This carriage moves a fixture 300 mm fore and aft in a screwdriving machine; 400 a year. Heights are from the module's base, widths from its centreline. Two guide blocks, at ±38 mm, have their tops at 36, each with four M4 threads on 26 x 26. A ball nut, body 28 x 47 mm, flange 48 x 10 with M5 screws on a 38 circle, has its axis at height 34. Side walls, 4.5 mm thick, end at 48 and the cover's skirt begins at 55, both out to ±61; the cover's top is at 66. The fixture lies at 69, on M5 screws and 4 mm dowels at ±67. At the front end a bearing block, ±32 wide, comes 5 mm inside the carriage's outline when the buffers give. A sensor flag and two M4 buffers ride along; at the rear end the buffers meet a drive housing, ±38 wide, beside its bearing retainer, which is ±19 wide. Load: 10 kg, 36 mm behind the middle, and 97 N downward up to 186 mm behind and 75 beside it.

Everything must pass through a slot 7 mm high, so the shape follows from that. A 90 mm long block of 6061 is milled with an 18 mm thick top over the guide blocks, a 5 mm neck through the slot with 1 mm free above and below, and a 10 mm wide wing outside each wall. The wings rise to 69, 3 mm clear of the cover.

The neck is the weakest section. The offset loads make 21.6 N m, which puts 8 N per mm on the ends of each neck. With the direct load, its sideways offset and an 11 mm lever that is about 26 MPa, well within 6061-T6.

The nut sits in a 28.2 mm bore in a hub 47 mm long. In front of it a pocket, 66 mm wide, clears the nut's flange and the bearing block. Both guide block seats are milled in one set-up, so that they lie in one plane. Each wing has three M5 threads and one dowel hole.

The model, in build123d:

```python
"""Y carriage. Rides on two blocks, carries the ball nut, and reaches round the cover with its wings."""

import math
from build123d import *

PITCH = {3: 0.5, 4: 0.7, 5: 0.8, 6: 1, 8: 1.25, 16: 2}
CLEAR = {3: 3.4, 4: 4.5, 5: 5.5, 6: 6.6, 8: 9}
BORE = {3: 6.5, 4: 8, 5: 10, 6: 11}
DOWEL_FIT = 0.02
BLOCK_15 = dict(top=28, gap=4.3, w=34, long=61.4, steel=39.4, along=26, across=26, deep=5)
AXIS_V, FLOOR_V = 34, 8  # screw axis and machined floor above a module's base
NUT_16 = dict(d=16, body=28, long=47, flange=48, flats=40, circle=38, angle=45, screw=5)
FLAG_HOLES = (4, 12)
Y_W = 122
Y_H = 66
Y_WALL_H = 48
Y_CARRIAGE_L, Y_CARRIAGE_TOP, Y_WING_T, Y_WING_V = 90, 54, 10, (40, 69)
Y_WING_U = Y_W / 2 + 1
Y_RAIL_U = 38
Y_NUT_FACE = -21
Y_BLOCK_A = -3
Y_FLAG_U = 47.5
UP = (0, 0, 1)
DOWN = (0, 0, -1)
LEFT = (-1, 0, 0)
RIGHT = (1, 0, 0)
CUT = Mode.SUBTRACT


def both(size):
    return (-size / 2, size / 2)


def grid(a, b):
    """The four corners of a hole pattern."""
    return [(x, y) for x in both(a) for y in both(b)]


def rod(d, start, way, length, mode=Mode.ADD):
    with Locations(Plane(start, z_dir=way)):
        Cylinder(d / 2, length, align=(Align.CENTER, Align.CENTER, Align.MIN), mode=mode)


def taper(d0, d1, start, way, length, mode=Mode.ADD):
    with Locations(Plane(start, z_dir=way)):
        Cone(d0 / 2, d1 / 2, length, align=(Align.CENTER, Align.CENTER, Align.MIN), mode=mode)


def holes(points, way, d, depth):
    with Locations(*[Plane(p, z_dir=way) for p in points]):
        Cylinder(d / 2, depth, align=(Align.CENTER, Align.CENTER, Align.MIN), mode=CUT)


def tapped(points, way, m, depth):
    """Blind threads; the core hole goes three pitches further."""
    holes(points, way, m, depth)
    holes(points, way, round(m - PITCH[m], 1), depth + 3 * PITCH[m])


def counterbored(points, way, m, depth, sink):
    holes(points, way, CLEAR[m], depth)
    holes(points, way, BORE[m], sink)


def dowel_holes(points, way, d, depth):
    """Reamed holes that slip over dowels."""
    holes(points, way, d + DOWEL_FIT, depth)


def lead_in(d, start, way, size=0.5):
    """The chamfer at the mouth of a bore."""
    taper(d + 2 * size, d, start, way, size, CUT)


def outline(points, plane=Plane.XY):
    """A closed sketch through (x, y) or (x, y, corner radius)."""
    with BuildSketch() as sketch:
        Polygon(*[p[:2] for p in points], align=None)
        for radius in sorted({p[2] for p in points if len(p) > 2}):
            fillet([sketch.vertices().sort_by_distance(p[:2])[0] for p in points if p[2:] == (radius,)], radius)
    return plane * sketch.sketch


def prism(points, plane, length, mode=Mode.ADD):
    extrude(outline(points, plane), amount=length, dir=plane.z_dir, mode=mode)


def oblong(x, y, radius):
    return [(x[0], y[0], radius), (x[1], y[0], radius), (x[1], y[1], radius), (x[0], y[1], radius)]


def mirrored(half):
    """A whole outline from its half at positive x."""
    return half + [(-p[0], *p[1:]) for p in reversed(half)]


def block_holes(block):
    return grid(block["along"], block["across"])


def nut_holes(nut):
    """The four flange screws; the flats face along y."""
    angle = math.radians(nut["angle"])
    return grid(nut["circle"] * math.cos(angle), nut["circle"] * math.sin(angle))


Y_BLOCK_TOP = FLOOR_V + BLOCK_15["top"]
Y_BLOCK_SCREWS = [(Y_BLOCK_A + a, side * Y_RAIL_U + u) for side in (-1, 1) for a, u in block_holes(BLOCK_15)]
Y_FLAG_A = Y_CARRIAGE_L / 2 - sum(FLAG_HOLES)
Y_REAR_BUFFERS = [(-30, 45), (30, 45)]  # they meet the drive housing beside its retainer

with BuildPart() as carriage:
    half, wing, (low, high) = Y_CARRIAGE_L / 2, Y_WING_U, Y_WING_V
    side = [(19.5, 15), (19.5, Y_BLOCK_TOP), (56, Y_BLOCK_TOP), (56, Y_WALL_H + 1), (wing, Y_WALL_H + 1), (wing, low), (wing + Y_WING_T, low),
            (wing + Y_WING_T, high), (wing, high), (wing, Y_CARRIAGE_TOP)]
    prism(mirrored(side), Plane.YZ.offset(-half), Y_CARRIAGE_L)
    prism(oblong((-Y_CARRIAGE_L, Y_NUT_FACE), both(66), 8.5), Plane.XY, Y_H, CUT)  # room for the nut's flange and the front bearing block
    prism(oblong((Y_NUT_FACE + NUT_16["long"], Y_CARRIAGE_L), both(43), 8.5), Plane.XY, Y_H, CUT)  # and for the retainer
    rod(NUT_16["body"] + 0.2, (Y_NUT_FACE, 0, AXIS_V), RIGHT, Y_CARRIAGE_L, CUT)
    lead_in(NUT_16["body"] + 0.2, (Y_NUT_FACE, 0, AXIS_V), RIGHT)
    tapped([(Y_NUT_FACE, u, AXIS_V + v) for u, v in nut_holes(NUT_16)], RIGHT, 5, 12)
    counterbored([(a, u, Y_CARRIAGE_TOP) for a, u in Y_BLOCK_SCREWS], DOWN, 4, Y_CARRIAGE_TOP - Y_BLOCK_TOP, 6)
    tapped([(Y_FLAG_A + a, Y_FLAG_U, Y_BLOCK_TOP) for a in FLAG_HOLES], UP, 3, 6.5)
    tapped([(half, u, v) for u, v in Y_REAR_BUFFERS], LEFT, 4, 7)
    middles = both(2 * wing + Y_WING_T)
    tapped([(a, u, high) for a in (-35, 0, 35) for u in middles], DOWN, 5, 10)  # the fixture's screws
    dowel_holes([(17.5, u, high) for u in middles], DOWN, 4, 8)  # and its dowels

result = carriage.part
```
